Inside a fraction collector, this piece carries the sideways guides and roofs the mains parts below. Buffer that leaks from above must run off at its left and right ends.

Datum: machine centre, z = 0 at your underside; x right, y to the rear.
- Four shelves with M3 nuts carry it at x = ±180.5, y = -63.5 and 37.5.
- Two guide rails, 382 long with M3 holes every 25 from the centre, lie at y = -73 and 47, on a face at z = 1.5.
- A home switch with two M2 screws, 19 apart along y, is centred at x = -180, y = -35. Its lead's plug needs 7 x 11 to pass down between them.
- Two belt loops, 18 across, pass at y = 7 and 77, x = -187 to -183.
- Side plates stand at x = ±189.5, with windows for the rails' ends. The rear panel is at y = 101, and a 2 mm sponge strip must seal to it.

The moving weight is 10 N. We build 600 a year.

Galvanised sheet of 1.5 mm, laser-cut and folded, suits this piece: it is flat, full of holes and must be an earthed metal roof.

Front and rear edges fold up 12 mm. These lips lead a spill to the open ends. They also stiffen the sheet: with I about 1,360 mm⁴ over 361 mm, 10 N in the middle bends it some 0.03 mm, before the rails add anything.

The rear lip stands at y = 99.6. The 1.4 mm gap squeezes the sponge by 30 %.

At 378 mm wide it clears each side plate by half a millimetre. Each rail is held at every second hole, seven in all, by clinch nuts pressed in from below. The switch's M2 threads are tapped in the sheet. Two notches, 9 deep and 24 long, let the belts through at the left edge.

The part in OpenSCAD (millimetres):

```openscad
// Bridge. Carries the guides, and roofs supply, mains terminals and most of the main board; its lips lead a spill to the ends.
// Drawn at its height in the machine: z = 0 is the table, and the underside, the brief's z = 0, is at z = 58. x and y are the brief's.

$fn = 96;
eps = 0.01;

THIN = 1.5;
M3_CLEAR = 3.4;
CLINCH_HOLE = 4.2;
REAR_Y = 101;
TAB_HOLE_X = 180.5;
SEAL_GAP = 1.4;
// it parts the drives from the mains
BRIDGE_W = 378;
BRIDGE_FRONT = -90;
BRIDGE_REAR = REAR_Y - SEAL_GAP;
BRIDGE_Z = 58;
BRIDGE_LIP = 12;
SHELF_HOLE_IN = 9.5;
BELT_NOTCH = [9, 24];
ROW_NOTCH_Y = 77;
RAIL_PITCH = 25;
RAIL_HOLES = 15;
RAIL_YS = [-73, 47];
LEAD_Y = 7;
SWITCH_HOLES = 19;
SWITCH_TAP = 2;
X_SWITCH_AT = [-180, -35];

BRIDGE_SCREWS = [for (hand = [-1, 1], i = [0, 1])
    [hand * TAB_HOLE_X, RAIL_YS[i] + (i == 0 ? 1 : -1) * SHELF_HOLE_IN]];
RAIL_HOLE_XS = [for (k = [0 : RAIL_HOLES - 1]) (k - (RAIL_HOLES - 1) / 2) * RAIL_PITCH];
RAIL_SCREWS = [for (y = RAIL_YS, k = [1 : 2 : RAIL_HOLES - 1]) [RAIL_HOLE_XS[k], y]];
X_SWITCH_SCREWS = [for (side = [-1, 1]) X_SWITCH_AT + [0, side * SWITCH_HOLES / 2]];

front = BRIDGE_FRONT + 2 * THIN;
rear = BRIDGE_REAR - 2 * THIN;

// Section of a square bend and its leg. The flat ends at x = 0, its outer face is on y = 0.
module flange(t, leg) {
    polygon(concat(
        [[-eps, 0]],
        [for (a = [0 : 3.75 : 90]) [2 * t * sin(a), 2 * t - 2 * t * cos(a)]],
        [[2 * t, leg], [t, leg]],
        [for (a = [90 : -3.75 : 0]) [t * sin(a), 2 * t - t * cos(a)]],
        [[-eps, t]]
    ));
}

// Section of the bridge from front to rear.
module section() {
    translate([front, 0]) square([rear - front, THIN]);
    translate([front, 0]) mirror([1, 0]) flange(THIN, BRIDGE_LIP);
    translate([rear, 0]) flange(THIN, BRIDGE_LIP);
}

// Round holes.
module holes(spots, d) {
    for (p = spots) translate(p) circle(d = d);
}

module rounded_rectangle(size, r) {
    offset(r = r) square([size[0] - 2 * r, size[1] - 2 * r], center = true);
}

module cutouts() {
    holes(BRIDGE_SCREWS, M3_CLEAR);
    holes(RAIL_SCREWS, CLINCH_HOLE);
    holes(X_SWITCH_SCREWS, SWITCH_TAP);
    translate(X_SWITCH_AT) rounded_rectangle([7, 11], 1); // the switch's lead passes with its plug
    for (y = [LEAD_Y, ROW_NOTCH_Y])
        translate([-BRIDGE_W / 2, y])
            rounded_rectangle([2 * BELT_NOTCH[0], BELT_NOTCH[1]], 2);
}

translate([0, 0, BRIDGE_Z])
difference() {
    rotate([90, 0, 90])
        linear_extrude(height = BRIDGE_W, center = true) section();
    translate([0, 0, -eps])
        linear_extrude(height = THIN + 2 * eps) cutouts();
}
```
